- Upright at either end of a three-phase transformer core. It carries one phase's flux through the coils around it.
- Duty: 7.7 V per turn at 50 Hz, continuous, with low idle loss.
- Yokes: one above and one below, 140 mm wide, with centre lines 775 mm apart. Each ends in a corner with this limb. Their sheets are laced with the limb's, packet by packet.
- Frame: clamps 200 mm apart squeeze the core through 10 mm packings at front and rear.
- Coil bore: 164 mm wide, ending in arcs of 82 mm radius centred 27 mm in front of the core's mid-plane and 35 mm behind it. Tape 0.8 mm thick and wedges share this space, as does a tie plate on the limb's front and another on its rear, each 60 mm wide and 10 mm thick with its insulation.
- 600 a year, in a works that cuts and stacks its own cores.

The limb needs as much steel as the oblong bore allows, and corners that flux crosses easily. I stack it from 0.3 mm grain-oriented sheet, cut to length with mitred ends, then clamped and painted.

- **Section:** 140 mm wide and 180 mm deep, in seven packet widths from 140 down to 60 mm. Every corner stays within 73 mm of the front arc's centre. A plain 140 × 180 block would reach 94 mm and foul the 82 mm bore.
- **Flux:** at 96 % fill the steel is 214 cm², so 7.7 / (4.44 × 50 × 0.0214) = 1.62 T, below saturation.
- **Ends:** 45° mitres let the flux turn the corner mostly along the grain. The widest strips measure 635 mm on the window side and 915 mm outside.
- **Joints:** the strips are shifted lengthwise through seven places 3 mm apart, and the shift changes every two sheets. This keeps the joints from forming one gap through the stack, and each sheet inside it lies against one that bridges its joint. Books 3 to 9 mm thick would put some 10 to 29 sheets in each place, and those inside a book would have no bridge beside their joint, which raises the idle loss. The places are counted from the core's mid-plane, so the same limb, turned half round, fits the other end. I ask the yokes' designer to shift their sheets in the same twos, through the same seven places, to match.

The model, in build123d:

```python
"""Outer limb."""

from build123d import *

STEPS = ((140, 47), (130, 59), (120, 67), (105, 76), (90, 83), (75, 87), (60, 90))
CORE_W = STEPS[0][0]
LAP_STEPS, LAP, BOOKS = 7, 3, (75, 19, 13, 14, 11, 6, 5)  # step-lap: places in a cycle, shift between two, books of two sheets in each packet
WINDOW = 635
LIMB_L = WINDOW + CORE_W  # between the yokes' centre lines


def books():
    """The books of strips from the front of the core to its rear, as (y of the rear face, thickness, width, shift along the strip)."""
    faces = [0, *(half for _, half in STEPS)]
    rear = [(inner + (k + 1) * (outer - inner) / count, (outer - inner) / count, width)
            for inner, (width, outer), count in zip(faces, STEPS, BOOKS) for k in range(count)]
    front = [(thickness - y, thickness, width) for y, thickness, width in reversed(rear)]
    # Counted from the middle, so that the limb also meets its yokes when it is turned half round for the other end
    return [(*book, (k % LAP_STEPS - LAP_STEPS // 2) * LAP) for k, book in enumerate(front + rear, -len(rear))]


outline = lambda w, s: [(-w, s + w), (w, s - w), (w, s + LIMB_L + w), (-w, s + LIMB_L - w)]

pairs = []
with BuildPart() as stack:
    for y, thickness, width, shift in books():
        with BuildSketch(Plane.XZ.offset(-y)):
            Polygon(*outline(width / 2, shift), align=None)
        pairs.append(extrude(amount=thickness, mode=Mode.PRIVATE))
    add(pairs)  # joined in one go, which is much quicker than one by one

result = stack.part
```
